To keep an air-sprung table level, a lever moves this stem in a small valve: pushed down it opens a rubber-faced poppet to let air in, and raised off the poppet it must let air out through itself. From the poppet's closed face, a fixed brass guide of 6 mm bore runs up to 24 mm, with the outlet's cross hole at 8 mm and room for a 4.2 x 1 mm O-ring at 15 mm; a return spring, 11.5 mm outside, pushes up with 27 N at 27 mm, and the lever's 3.95 mm cross pin bears on the stem at 30 mm. It travels 0.75 mm each way in use, at most 2.3 mm down and 0.9 mm up, against about 25 N from the poppet in dry air at 5 to 40 °C, and we need 450 a year.

One part has to push, seal and vent, so the stem is a turned tube with a head, in stainless 303, passivated.

The tip is 3.6 mm with a 2 mm bore. Pressed on the poppet's rubber it shuts the vent; lifted off, it lets air up the bore. Inside the 6 mm guide it leaves 1.2 mm all round, through which incoming air reaches the outlet.

Above the outlet the stem widens to 5.95 mm and slides in the guide. A groove of 4.35 mm root squeezes the 1 mm O-ring by about 17%, enough to seal with little drag.

The 12 mm head covers the spring and ends at 30 mm, where the pin bears. The pin lies across the vent, so the bore opens to 3 mm at the top: at the hole's edge the round pin then stands 0.7 mm clear, against under 0.3 mm with a 2 mm mouth. This wider part stops above the O-ring groove, where it would leave a wall of only 0.7 mm.

The model, in build123d:

```python
"""Valve stem. Its tip seals on the poppet; once it lifts off, air leaves through the bore, on both sides of the lever's pin."""

from build123d import *

FIT = 0.05
FINE_EDGE = 0.3
SEAL_BORE = 6
SEAL_ROOT = 4.35
SEAL_GROOVE = 1.4
SEAL_LAND = SEAL_BORE - FIT
PIVOT_H = 50
SEAT_H = 20
STEM_SEAL_H = 35
STEM_HEAD_H = 47
STEM_TOP_H = PIVOT_H  # a second pin of the lever bears on the stem level with the pivot, so it doesn't drag it sideways
STEM_TIP_D = 3.6
STEM_TIP_L = 10.5
STEM_HEAD_D = 12
STEM_BORE, STEM_WELL, STEM_WELL_L = 2, 3, 12


def half_section(points):
    """A turned piece's outline in radius and height; a corner may add fillet or chamfer, and its size."""
    with BuildSketch(Plane.XZ) as section:
        Polygon(*(corner[:2] for corner in points), align=None)
        for r, z, feature, size in (corner for corner in points if len(corner) > 2):
            feature(section.vertices().sort_by_distance((r, z, 0))[0], size)
    return section.sketch


def seal_groove(z):
    """The corners of a stem's O-ring groove, rising."""
    low, high = z - SEAL_GROOVE / 2, z + SEAL_GROOVE / 2
    return [(SEAL_LAND / 2, low), (SEAL_ROOT / 2, low), (SEAL_ROOT / 2, high), (SEAL_LAND / 2, high)]


def drill_point(d):
    return 0.3 * d


tip, bore, land, r, head, top = STEM_TIP_D / 2, STEM_BORE / 2, SEAL_LAND / 2, STEM_HEAD_D / 2, STEM_HEAD_H - SEAT_H, STEM_TOP_H - SEAT_H
with BuildPart() as stem:
    revolve(half_section([(bore, 0), (tip, 0, fillet, FINE_EDGE), (tip, STEM_TIP_L - 2), (land, STEM_TIP_L), *seal_groove(STEM_SEAL_H - SEAT_H), (land, head),
                          (r, head, chamfer, FINE_EDGE), (r, top, chamfer, FINE_EDGE), (STEM_WELL / 2, top), (STEM_WELL / 2, top - STEM_WELL_L),
                          (bore, top - STEM_WELL_L - drill_point(STEM_WELL - STEM_BORE))]), Axis.Z)

result = stem.part
```
